Design the lower half of the magnetic core in a split current transformer, 250 A to 5 A, class 1. The upper half closes on it at a plane that I take as z 0.

- The cable, 24 mm, passes between the legs, centred 6 mm above that plane.
- The coil's bobbin sits on the yoke, centred at z -27.1. It is 26 mm long between the legs, with a bore of 14.1 (along the cable) by 6.8 mm, and closes round the yoke in two halves.
- The housing is 41.7 mm wide inside at its tightest, at z -22.

The coil acts as 49.5 turns and makes 0.52 V at 50 Hz. Core and joints together may take about 1.3% of the 250 ampere-turns in phase with the current, and the phase error must stay under 60 minutes. The core will be potted in soft resin, but its ends stay bare to the air of an indoor panel. Quantity: 50,000 a year.

Magnetising current is the error here, so flux should follow the grain all the way round. I wind grain-oriented strip into a ring, anneal it, impregnate it and cut it in two. A stack of stamped U sheets would have flux crossing the grain in either legs or yoke.

The section is 6.2 x 13.5 mm, which leaves the bobbin 0.3 mm of play on each side. With 95% steel the flux density is 0.52 / (4.44 × 50 × 49.5 × 79.5 mm²) = 0.6 T, far from saturation.

The legs are 28.5 mm apart, so the bobbin has 1.25 mm at each end and the cable 2.25 mm a side. Outside, that makes 40.9 mm, with 0.4 mm to the housing. Inner corners have a radius of 2 mm, since strip can't be wound round a sharp one.

The pole faces are ground and lapped together with those of the other half, because a gap of 0.004 mm at each joint already costs about 37 minutes of phase. An oil film keeps off rust.

The part in build123d (millimetres):

```python
"""Lower core."""

from build123d import *

POLE_Z = 40.6
CORE_GAP, CORE_DEPTH = 28.5, 13.5
CORE_BUILD, CORE_R = 6.2, 2  # the case has room for one more wrap and for spring-out of the legs
YOKE_Z = 13.5
CORE_W, CORE_FOOT_Z = CORE_GAP + 2 * CORE_BUILD, YOKE_Z - CORE_BUILD / 2
height = POLE_Z - CORE_FOOT_Z
keep = Keep.BOTTOM

with BuildPart() as half:
    with BuildSketch(Plane.XZ):
        RectangleRounded(CORE_W, 2 * height, CORE_R + CORE_BUILD)
        RectangleRounded(CORE_GAP, 2 * (height - CORE_BUILD), CORE_R, mode=Mode.SUBTRACT)
    extrude(amount=CORE_DEPTH / 2, both=True)
    split(bisect_by=Plane.XY, keep=keep)

result = half.part
```
